Floor and lower front frame of a wall-mounted electrical box, 310 wide and 120 deep. Datum: outer face, middle of the front edge; x towards the hinge, y back, u up into the box.

- It lies over the 0.8 sheet edges of side walls whose front borders are 19.5 wide, mitred at 45°. Side ledges start at y = 33.8.
- A cover lies at y = 33 and is held by M4 screws at x = ±85, u = 29.5, in 7 mm square nuts welded behind the ledge. The opening starts at u = 37.5.
- The door's lower edge is at u = 21.9. It turns at x = 125, y = 6.2 on a welded pin with a flange 5.5 across and 0.8 thick, under a 0.8 washer. The door weighs about 0.8 kg.
- Three M32 cable glands; terminal screws stand behind y = 80.
- The same outline, turned half round, must serve as the roof, without cable holes.
- 30,000 a year, indoors.

Three folds in 0.8 mm steel DC01 turn the floor into border, reveal and ledge. The panel is stamped, embossed and folded, which suits 30,000 a year and a matching roof from the same tools.

The door gap is 21.9 - 19.5 = 2.4. Pin flange and washer take 1.6, so an embossed boss makes up the last 0.8. Its crest is 5.9 across and seats the 5.5 flange. Turning the panel half round swaps its ends, so there is a boss at x = 125 and another at -125.

The front corners are cut at 45° to meet the side borders. The ledge is narrowed to pass between the jambs, and its back face at y = 33.8 lies against the side ledges. Two 5 mm holes pass the cover's M4 screws.

The cable holes are 32.3 in diameter, 65 apart and centred at y = 60. Their rear edges at y = 76 stay in front of the terminal screws.

CAD program (OpenSCAD, mm):

```openscad
// Bottom, drawn the other way up, as a roof: z = 0 is the outer face and z points
// out of the box, so the brief's u is -z here, and its x is -x.

$fn = 96;

WIDTH = 310;
DEPTH = 120;
HEIGHT = 395;
T = 0.8;  // sheet and inside bend radius
BEND = 2 * T;  // outside bend radius
BORDER = 19.5;
GAP = 2.4;
JAMB_X = WIDTH / 2 - BORDER;
END_X = WIDTH / 2 - BEND;  // where the mitres meet the rounded corners
ENTRY_D = 32.3;  // M32 gland holes
ENTRY_XS = [-65, 0, 65];
ENTRY_Y = 60;
PIVOT_X = 125;
PIVOT_Y = 6.2;
THRUST_T = 0.8;
WELD_FLANGE = 0.8;
BOSS_D = 5.9;
BOSS_H = GAP - THRUST_T - WELD_FLANGE;
COVER_Y = 33;
OPENING_H = 320;
COVER_FIX_X = 85;
COVER_FIX_Z = 168;
NUT_HOLE = 5;
M = T / 2;
eps = 0.01;
END_PATH = [
    [COVER_Y + M, (OPENING_H - HEIGHT) / 2],
    [COVER_Y + M, M - BORDER],
    [M, M - BORDER],
    [M, -M],
    [DEPTH + eps, -M]  // trimmed by the roof outline
];
MITRE = [[JAMB_X + BEND, BEND - BORDER], [END_X, END_X - WIDTH / 2]];  // from the top edge

function unit(v) = v / norm(v);
function left(v) = [-v[1], v[0]];

// One side of a path with right-angled bends, at distance w to its left.
function side(path, w, radius) =
    let (n = len(path) - 1)
    [
        path[0] + w * left(unit(path[1] - path[0])),
        for (i = [1 : n - 1])
            let (
                a = unit(path[i] - path[i - 1]),
                b = unit(path[i + 1] - path[i]),
                c = path[i] + radius * (b - a),
                r = radius - cross(a, b) * w
            )
            for (k = [0 : $fn / 4])
                let (t = k * 360 / $fn)
                c + r * (sin(t) * a - cos(t) * b),
        path[n] + w * left(unit(path[n] - path[n - 1]))
    ];

// Section of a sheet folded along its middle line.
module folded(path, thickness = T) {
    radius = 1.5 * thickness;
    right_side = side(path, -thickness / 2, radius);
    polygon(concat(
        side(path, thickness / 2, radius),
        [for (i = [len(right_side) - 1 : -1 : 0]) right_side[i]]
    ));
}

module both_ends() {
    children();
    mirror([1, 0, 0]) children();
}

// Extrudes an XZ profile from y towards the back.
module extrude_back(y, depth) {
    translate([0, y + depth, 0])
        rotate([90, 0, 0])
            linear_extrude(depth) children();
}

module roof_outline() {
    hull() {
        translate([-WIDTH / 2, BEND]) square([WIDTH, BEND]);
        for (x = [-END_X, END_X])
            translate([x, DEPTH - BEND]) circle(BEND);
    }
    // the border stops short of the rounded corners
    translate([-END_X, -1]) square([2 * END_X, DEPTH / 2]);
}

module boss() {
    r = BOSS_D / 2;
    rotate_extrude()
        polygon([
            [0, -BOSS_H], [r, -BOSS_H], [r + BOSS_H, 0],
            [r + BOSS_H, eps], [0, eps]
        ]);
}

// Top or bottom: it lies over the edges of the walls, and folds into border, reveal and ledge.
module end_panel() {
    difference() {
        union() {
            intersection() {
                rotate([90, 0, 90])
                    linear_extrude(WIDTH + 2, center = true) folded(END_PATH);
                translate([0, 0, -3 * BORDER])
                    linear_extrude(3 * BORDER + 1) roof_outline();
            }
            // embossed pivot bosses
            for (x = [-PIVOT_X, PIVOT_X])
                translate([x, PIVOT_Y, -BORDER]) boss();
        }

        both_ends() {
            // mitres
            extrude_back(-1, DEPTH / 2 + 1)
                polygon([
                    [JAMB_X + BEND, -2 * BORDER],
                    [WIDTH / 2 + 2, -2 * BORDER],
                    [WIDTH / 2 + 2, MITRE[1][1]],
                    MITRE[1],
                    MITRE[0]
                ]);
            // the ledge passes between the jambs
            extrude_back(COVER_Y - T, BORDER)
                translate([JAMB_X - BEND, BEND - 3 * BORDER])
                    square([BORDER, 2 * BORDER]);
        }

        // for the cover's screws
        for (x = [-COVER_FIX_X, COVER_FIX_X])
            extrude_back(COVER_Y - eps, T + 2 * eps)
                translate([x, COVER_FIX_Z - HEIGHT / 2]) circle(NUT_HOLE / 2);

        // hollows of the bosses
        for (x = [-PIVOT_X, PIVOT_X])
            translate([x, PIVOT_Y, T - BORDER - BOSS_H])
                cylinder(h = BOSS_H + eps, r1 = BOSS_D / 2, r2 = BOSS_D / 2 + BOSS_H + eps);
    }
}

difference() {
    end_panel();
    for (x = ENTRY_XS)
        translate([x, ENTRY_Y, -T - 1])
            cylinder(h = T + 2, r = ENTRY_D / 2);
}
```
